A coated steel tray slides out of a vacuum chamber's mouth on two blocks, one at each side. Design a block that fits both sides.

- It sits on a flat steel rail with two M4 threads 28 mm apart, 3 mm deep. Measure sideways from their line and upwards from the rail.
- The tray's underside runs 10 mm up. Its side wall lies 12 mm outboard, and the block must guide it with about 1 mm of play.
- The tray arrives from either end, sometimes a few millimetres off line.
- With the tray drawn out, each block carries up to 700 N, mostly on its front edge.
- When the tray is first put in, an axle passes over with its underside 18.7 mm up, and a roller passes from 18 mm outboard.
- A steel stop under the tray, 16 mm wide and centred on the screw line, hangs 6.4 mm down. With the tray drawn out 750 mm, it must come up against the block's rear end. When the tray is first put in, its front is lifted and a ramp on the stop rides over the block.
- It works unlubricated, in resin vapour, at 10 to 40 °C.
- 200 a year.

Steel on steel would scrape the tray's coating, and grease would collect resin. Acetal slides dry, and it saws and mills easily from bar, with no mould to pay for at 200 a year.

The block is 50 mm long and 25 mm wide. Its bed is 10 mm high, as the tray's level asks. A cheek rises outboard, its face 13 mm from the screw line, which leaves the tray wall 1 mm. Over the last 10 mm at each end the cheek flares back by 3 mm, so a tray that is off line is led in. The cheek stops at 18 mm, 0.7 mm under the passing axle, and its back at 17 mm clears the roller by 1 mm.

The screw heads sit in recesses 5 mm deep, well below the sliding face. The block is the same from either end, so turning it round makes it fit the other side. Both ends are square, so whichever is at the rear catches the tray's stop.

The part in build123d (millimetres):

```python
"""Shelf glide. The shelf lies on its bed, and its flared cheek guides the side."""

from build123d import *

SHELF_WIDTH = 340
SHELF_PLAY = 1
TRACK_X = 158  # from the chamber's middle to the line of the screws
GLIDE_LENGTH, GLIDE_WIDTH, GLIDE_HEIGHT, GLIDE_BED, GLIDE_CHEEK, GLIDE_FLARE = 50, 25, 18, 10, 4, (3, 10)
GLIDE_SCREWS = 28
GLIDE_HOLE = 4.5
GLIDE_RECESS = 8.5
GLIDE_SEAT = 5
GLIDE_SIDE = SHELF_WIDTH / 2 + SHELF_PLAY - TRACK_X

end, back, (flare, lead) = GLIDE_LENGTH / 2, GLIDE_SIDE + GLIDE_CHEEK, GLIDE_FLARE
with BuildPart() as glide:
    with Locations((back, 0)):
        Box(GLIDE_WIDTH, GLIDE_LENGTH, GLIDE_BED, align=(Align.MAX, Align.CENTER, Align.MIN))
    with BuildSketch():
        Polygon((back, -end), (back, end), (GLIDE_SIDE + flare, end), (GLIDE_SIDE, end - lead), (GLIDE_SIDE, lead - end),
                (GLIDE_SIDE + flare, -end), align=None)
    extrude(amount=GLIDE_HEIGHT)
    with Locations((0, 0, GLIDE_BED)), GridLocations(0, GLIDE_SCREWS, 1, 2):
        CounterBoreHole(GLIDE_HOLE / 2, GLIDE_RECESS / 2, GLIDE_BED - GLIDE_SEAT)

result = glide.part
```
